- Upper half of a hand-change coupling; it stays on the robot's wrist. Datum: centre of the joint face, Z up to the wrist.
- Wrist: must fit ISO 9409-1-31.5-4-M5, 40-4-M6 and 50-4-M6, each with four cap screws and one pin on its bolt circle. Screws go in from the joint side.
- Centring ring on the wrist side: stem 9.95 mm across, 3 mm long; two M2 screws at Y ±7 reach 3 mm into this part.
- Stud from the lower half: 17.95 mm across, 12.5 mm high. Its 90° seat faces -Y, 7.75 mm up, with its point 2.9 mm from the axis.
- An M5 × 16 cone-point screw locks the stud from -Y with 1.5 kN and must stay captive, with an 8 mm bore circlip.
- A 5 × 10 mm dowel at Y +22 enters a slot 4.5 mm deep in the lower half.
- Room: 75 mm across, 20 mm high. 200 a year.

Three bolt patterns decide the diameter. An M6 head on the 50 mm circle needs an 11 mm counterbore, which reaches 30.5 mm from the axis; a 1.5 mm rim makes 64 mm across. The height is a 13 mm socket for the stud plus a 3 mm web for the centring ring's stem and screws: 16 mm. Counterbores 8 mm deep leave 8 mm under the wrist screws. The patterns' holes overlap, which costs some seat under the heads.

The lock screw's axis is 8 mm up, 0.25 mm above the stud's seat, so its cone lifts the stud and closes the joint. It has 10 mm of thread. A circlip groove in the 8 mm well outside stops it once its point is 0.3 mm clear of the socket. The dowel hole is reamed to 4.97 mm and 6 mm deep, leaving 4 mm of pin standing.

6061-T6 keeps weight off the wrist. Socket, stem seat and joint face are turned in one chucking so that they run true; the holes are milled afterwards.

CAD program (FreeCAD, mm):

```python
"""Robot half."""

import math
import FreeCAD as App
import Part
from FreeCAD import Vector

EDGE = 0.3  # usual edge break and lead-in
CLEAR = {2: 2.4, 3: 3.4, 4: 4.5, 5: 5.5, 6: 6.6}  # clearance holes by thread
DRILL_POINT = 140  # included angle of the drills
REAM_STOCK = 0.2  # a reamed hole is drilled so much smaller
REAM_RUNOUT = 0.7  # and so much deeper
COUPLING_D = 64
COUPLING_CHAMFER = 0.4
DOWEL_D = 5  # clocks the two halves, and is shut in between them
DOWEL_Y = 22
STUD_D = 18  # of its hole in the tool half and its socket in the robot half
STUD_H = 12.5  # above the joint face
ROBOT_T = 16
WRIST_PATTERNS = ((31.5, 5, 10.5), (40, 6, 11), (50, 6, 11))  # bolt circle, thread, counterbore
WRIST_ANGLES = (45, 135, 225, 315)
WRIST_BORE_DEPTH = 8  # for screw heads and ribbed lock washers of the heads' size, from below
WRIST_PINS = ((-31.5 / 2, 5), (40 / 2, 6), (-50 / 2, 6))  # x and diameter of the H7 pin holes
WRIST_PIN_DEPTH = 6
SOCKET_DEPTH = STUD_H + 0.5
DOWEL_PRESS = DOWEL_D - 0.03  # reamed
DOWEL_DEPTH = 6
LOCK_Z = 8
LOCK_BORE = 8
LOCK_BORE_DEPTH = 13
LOCK_THREAD = 5
LOCK_L = 16
LOCK_FREE = 0.3  # from its point to the socket when it is backed right out
CIRCLIP_GROOVE = 8.4
CIRCLIP_SLOT = 0.9  # width of the groove
SPIGOT_STEM_D = 10
SPIGOT_SCREW = 2
SPIGOT_SCREW_Y = 7
CIRCLIP_R = STUD_D / 2 + LOCK_FREE + LOCK_L
SPIGOT_SPOTS = [(0, SPIGOT_SCREW_Y), (0, -SPIGOT_SCREW_Y)]


def tan(degrees):
    return math.tan(math.radians(degrees))


def point_length(d):
    return d / 2 / tan(DRILL_POINT / 2)


def turned(profile):
    """A solid of revolution about z from (radius, z) corners."""
    points = [Vector(r, 0, z) for r, z in profile]
    face = Part.Face(Part.makePolygon(points + points[:1]))
    return face.revolve(Vector(0, 0, 0), Vector(0, 0, 1), 360)


def blind_hole(d, length, core, drilled):
    """A hole down from z = 0: d across for its length, then the drill's diameter and point."""
    step = [(d / 2, -length), (core / 2, -length)] if core < d else []
    return turned([(0, 0), (d / 2, 0), *step, (core / 2, -drilled), (0, -drilled - point_length(core))])


def lead_in(d):
    """The chamfer of a hole's mouth at z = 0, run out a little above it."""
    return Part.makeCone(d / 2 - EDGE, d / 2 + 2 * EDGE, 3 * EDGE, Vector(0, 0, -2 * EDGE))


def reamed_hole(d, length):
    return blind_hole(d, length, d - REAM_STOCK, length + REAM_RUNOUT).fuse(lead_in(d))


rim, socket, seat, c = COUPLING_D / 2, STUD_D / 2, SPIGOT_STEM_D / 2, COUPLING_CHAMFER
half = turned([(socket + c, 0), (rim - c, 0), (rim, c), (rim, ROBOT_T - c), (rim - c, ROBOT_T), (seat + EDGE, ROBOT_T),
               (seat, ROBOT_T - EDGE), (seat, SOCKET_DEPTH), (socket, SOCKET_DEPTH), (socket, c)])

for circle, thread, bore in WRIST_PATTERNS:
    center = Vector(circle / 2, 0, 0)
    for angle in WRIST_ANGLES:
        for hole in (Part.makeCylinder(CLEAR[thread] / 2, ROBOT_T, center),
                     Part.makeCylinder(bore / 2, WRIST_BORE_DEPTH, center)):
            half = half.cut(hole.rotated(Vector(0, 0, 0), Vector(0, 0, 1), angle))

for x, d in WRIST_PINS:
    half = half.cut(reamed_hole(d, WRIST_PIN_DEPTH).translated(Vector(x, 0, ROBOT_T)))

for x, y in SPIGOT_SPOTS:
    half = half.cut(Part.makeCylinder(SPIGOT_SCREW / 2, ROBOT_T - SOCKET_DEPTH, Vector(x, y, SOCKET_DEPTH)))

dowel_hole = reamed_hole(DOWEL_PRESS, DOWEL_DEPTH).rotated(Vector(0, 0, 0), Vector(1, 0, 0), 180)
half = half.cut(dowel_hole.translated(Vector(0, DOWEL_Y, 0)))

# The lock screw's hole starts just outside the rim and ends in the socket
inward = Vector(0, 1, 0)
start = Vector(0, -rim - EDGE, LOCK_Z)
half = half.cut(Part.makeCylinder(LOCK_BORE / 2, LOCK_BORE_DEPTH + EDGE, start, inward))
half = half.cut(Part.makeCylinder(LOCK_THREAD / 2, rim + EDGE, start, inward))
lock_mouth = lead_in(LOCK_BORE).rotated(Vector(0, 0, 0), Vector(1, 0, 0), 90)
half = half.cut(lock_mouth.translated(Vector(0, -rim, LOCK_Z)))
half = half.cut(Part.makeCylinder(CIRCLIP_GROOVE / 2, CIRCLIP_SLOT, Vector(0, -CIRCLIP_R, LOCK_Z), Vector(0, -1, 0)))

result = half.removeSplitter()
Part.show(result)
```
